- Right-hand upright of a bench resin printer's frame; joins base, deck and roof. 300 a year.
- x runs outward from the base's edge, y back from the machine's front, z up from the floor.
- Base, 12.7 thick, top z 70.7: M5 at y 60, 122, 260, 360.
- Deck, 18 thick, top z 530: M6 at y 70, 150, 270, 345.
- Roof, underside z 1094: M4 at x 4.4, y 60, 160, 260, 360.
- Front surround, back y 19.05: M4 at x 4.4, z 145, 290, 440, 640, 800, 960.
- Rear panel, y 418.1: M4 at x 6.35, z 90, 290, 490, 660, 860, 1060.
- Skins lie flat outside, liners hang inside, on M4 screws.
- Chamber's back wall, inside: M4 at y 310, z 575, 815, 1055. Earth strap of the right skin, inside: M4 at y 90, z 120.
- Door catches, 16 across, reach x 4.1, y 35 at z 585 and 1027; leads follow.
- Bears half of 82 kg. Hands reach intake fan and projector through it.

This frame sets the heights of base, deck and roof, and takes screws on both faces and three edges. I mill it from 12.7 mm 6061-T6 plate. That thickness hides the screw heads: an M6 head, 6 high, lies in a 6.5 counterbore with 6.2 of plate under it, so the skin sits flat. It also holds M4 threads in the edges. Those at x 4.4 keep 2.4 of wall toward the inner face.

Two windows, 325 x 350 below the deck and 240 x 395 above it, take off about 7.1 kg. The lower one is also the way in to intake fan and projector. Its edges, like the upper one's, have a 0.5 chamfer on both faces: left sharp from the mill, they would cut the hands that pass. Beside it stand legs 31 and 43 wide. Half the machine's weight gives 402 N / (74 x 12.7) = 0.43 MPa there, screw holes aside, so the windows cost no strength that matters.

Two notches in the front edge, 24 deep and 26 high, clear the door catches and leave 8 mm behind them for their leads.

The part in CadQuery (millimetres):

```python
"""Side frame right."""

import cadquery as cq

SIDES = (-1, 1)


def pair(x, *rows):
    """Places at -x and +x in each row."""
    return [(s * x, v) for v in rows for s in SIDES]


PITCH = {3: 0.5, 4: 0.7, 5: 0.8, 6: 1, 8: 1.25, 10: 1.5}
CLEAR = {3: 3.4, 4: 4.5, 5: 5.5, 6: 6.6, 8: 9, 10: 11}
CBORE = {3: (6.2, 3.5), 4: (8, 4.5), 5: (9.5, 5.5), 6: (11, 6.5)}
WIDTH = 404
DEPTH = 420
HEIGHT = 1100
BOTTOM = 22
TOP = BOTTOM + HEIGHT
SKIN = 1.9
CAP_LEG = 82
SIDE_T = 12.7
OUTER = WIDTH / 2 - SKIN
INNER = OUTER - SIDE_T
REAR = DEPTH - SKIN
FRONT_T = 19.05
SKIN_COLUMNS = (26, 208, 388)
CAP_SCREW = 16  # from the seam
BASE_TOP = 70.7
BASE_T = 12.7
DECK_TOP, DECK_T = 530, 18
DECK_MID = DECK_TOP - DECK_T / 2
FRAME_Z0 = 54
FRAME_BEVEL = 2
ROOF_Z = 1094
CAP_SCREWS = [(y, CAP_LEG - CAP_SCREW) for y in SKIN_COLUMNS]
TOP_CAP_SCREWS = [(y, TOP - z) for y, z in CAP_SCREWS]
BOTTOM_CAP_SCREWS = [(y, BOTTOM + z) for y, z in CAP_SCREWS]
SKIN_SCREWS = [
    *[(y, z) for z in (BOTTOM + CAP_LEG + CAP_SCREW, DECK_MID) for y in SKIN_COLUMNS],
    *[(SKIN_COLUMNS[0], z) for z in (171, 316, 462, 997)],
    *[(y, TOP - CAP_LEG - CAP_SCREW) for y in SKIN_COLUMNS[1:]],
    *[(406, z) for z in (330, 714, 729, 921)],
]
FRAME_WINDOWS = [(50, 375, 140, 490), (50, 290, 605, 1000)]
WINDOW_BEVEL = 0.5  # hands reach through
BASE_SCREWS_Y, DECK_SCREWS_Y, ROOF_SCREWS_Y = (60, 122, 260, 360), (70, 150, 270, 345), (60, 160, 260, 360)
EDGE_X = 191.8
FASCIA_SCREWS, DOORWAY_SCREWS = pair(EDGE_X, 145, 290, 440), pair(EDGE_X, 640, 800, 960)
REAR_SCREWS = pair(INNER + SIDE_T / 2, 90, 290, 490, 660, 860, 1060)
STRAP_LEAD = (-180, 38)
CATCH_ZS = (585, 1027)
CATCH_NOTCH = (24, 26)
WALL_Y = 295
WALL_SCREWS = [(WALL_Y + 15, z) for z in (575, 815, 1055)]
LINER_SCREWS = [(y, z) for y, z in SKIN_SCREWS + TOP_CAP_SCREWS if y < WALL_Y and z > DECK_TOP] + [(y, DECK_TOP + 16) for y in SKIN_COLUMNS[:2]]
FRAME_EARTHS = {  # side, y and z of the screw for each coated panel's strap
    "Side skin-1": (-1, 255, 120), "Side skin-2": (1, 90, 120), "Back wall-1": (-1, 350, 740), "Rear panel-1": (-1, 395, 700), "Door frame-1": (-1, STRAP_LEAD[1], 475),
}


def window(y, z, width, height, radius):
    """A round-cornered cutter through the side."""
    return cq.Workplane("YZ").center(y, z).rect(width, height).extrude(SIDE_T).edges("|X").fillet(radius)


def tap(body, face, points, d, depth):
    """A blind thread; the drill goes three pitches deeper."""
    return (
        body.copyWorkplane(face)
        .pushPoints(points)
        .hole(d, depth)
        .pushPoints(points)
        .hole(d - PITCH[d], depth + 3 * PITCH[d])
    )


side = 1

outer_face = cq.Workplane("YZ", origin=(SIDE_T, 0, 0))
front_face = cq.Workplane("XZ", origin=(0, FRONT_T, 0))
rear_face = cq.Workplane("ZX", origin=(0, REAR, 0))
top_face = cq.Workplane("XY", origin=(0, 0, ROOF_Z))

frame = (
    cq.Workplane("XY", origin=(0, FRONT_T, FRAME_Z0))
    .box(SIDE_T, REAR - FRONT_T, ROOF_Z - FRAME_Z0, centered=False)
    .faces(">Z")
    .edges(">X")
    .chamfer(FRAME_BEVEL)
)

for y0, y1, z0, z1 in FRAME_WINDOWS:
    frame = frame.cut(window((y0 + y1) / 2, (z0 + z1) / 2, y1 - y0, z1 - z0, 20))
    rims = cq.selectors.BoxSelector((-1, y0 - 1, z0 - 1), (SIDE_T + 1, y1 + 1, z1 + 1))
    frame = frame.faces("|X").edges(rims).chamfer(WINDOW_BEVEL)
for z in CATCH_ZS:  # room for the catch magnets
    frame = frame.cut(window(FRONT_T, z, 2 * CATCH_NOTCH[0], CATCH_NOTCH[1], 7))

side_screws = {*SKIN_SCREWS, *TOP_CAP_SCREWS, *BOTTOM_CAP_SCREWS, *LINER_SCREWS, *WALL_SCREWS}
earth_screws = {(y, z) for s, y, z in FRAME_EARTHS.values() if s == side}
frame = (
    frame.copyWorkplane(outer_face)
    .pushPoints(sorted(side_screws | earth_screws))
    .hole(4)
    .pushPoints([(y, BASE_TOP - BASE_T / 2) for y in BASE_SCREWS_Y])
    .cboreHole(CLEAR[5], *CBORE[5])
    .pushPoints([(y, DECK_MID) for y in DECK_SCREWS_Y])
    .cboreHole(CLEAR[6], *CBORE[6])
)

frame = tap(frame, front_face, [(x - INNER, z) for x, z in FASCIA_SCREWS + DOORWAY_SCREWS if x > 0], 4, 11)
frame = tap(frame, rear_face, [(z, x - INNER) for x, z in REAR_SCREWS if x > 0], 4, 10)
frame = tap(frame, top_face, [(EDGE_X - INNER, y) for y in ROOF_SCREWS_Y], 4, 9)

result = frame
```
